The lid of a robot's steel body seals on foam tape wound round an upstand. Along the sides, door frames already form it. We lack the piece that carries it across each end and round the corners.

Measure heights from the end panel's top edge. The panel's inner faces are 417 apart across the body, with 34.5 mm inside corner radii. The door frames' outer faces lie against those same side faces; their edges start 35.5 from the end panel's inner face, and their tops stand 16.2 high. The tape is 12 tall, centred at 8.2, and needs a smooth, continuous outer face. A plate behind one panel has its top edge 12.8 below datum, so stay above that.

The only load is the tape's squeeze. Rain and hosing reach the outside. It takes 400 a year for both ends of each body.

This is a thin band that must continue the door frames' outer face. I make it a U of 1.52 mm DC01 steel, laser-cut flat and with its corners rolled, so it welds to the steel panel and frames. Only 1 mm of straight follows each corner, and rolls leave a strip's ends flat, so the blank has 40 mm to spare at each end, trimmed off after rolling.

Its outside is 417 wide with a 34.5 mm corner radius, so it lies against the panel's inner face all the way round. The legs run 35.5 back and meet the door frames edge to edge.

The band is 28 tall. It rises 16.2, level with the frames, and leaves 2 mm of steel above the tape. The other 11.8 laps behind the panel for welding and ends 1 above the plate behind it.

Since only foam presses on it, the curved section is stiff enough without a flange. Paint covers it after welding, but does not reach into the lap, whose mouth lies 2.2 below the tape, out in the wet. Left open, it would let water into the body. So before painting, the butts with the door frames are welded shut and ground flush, and a bead of paintable seam sealer, at most 2 high, closes the lap along the panel's top edge.

The part in CadQuery (millimetres):

```python
"""Lid rim. Z = 0 is its lower edge, 11.8 below the end panel's top edge; Y = 0 is that panel's inner face, and the legs run toward +Y."""

import cadquery as cq

T1 = 1.52
SHELL_X = 210
SHELL_Y = (-215, 470)
CORNER_R = 36
FRAME_X, FRAME_Y = SHELL_X - T1, (SHELL_Y[0] + CORNER_R + 1, SHELL_Y[1] - CORNER_R - 1)
RIM_Z = (839, 867)


def rounded_block(width, y0, y1, height, r):
    """A block from y0 to y1, centred on X, with its two upright edges at y0 rounded."""
    return (
        cq.Workplane("XY", origin=(0, y0, 0))
        .box(width, y1 - y0, height, centered=(True, False, False))
        .edges("|Z and <Y")
        .fillet(r)
    )


end = FRAME_Y[0] - SHELL_Y[0] - T1
height = RIM_Z[1] - RIM_Z[0]

outer = rounded_block(2 * FRAME_X, 0, end, height, CORNER_R - T1)
inner = rounded_block(2 * (FRAME_X - T1), T1, end, height, CORNER_R - 2 * T1)

result = outer.cut(inner)
```
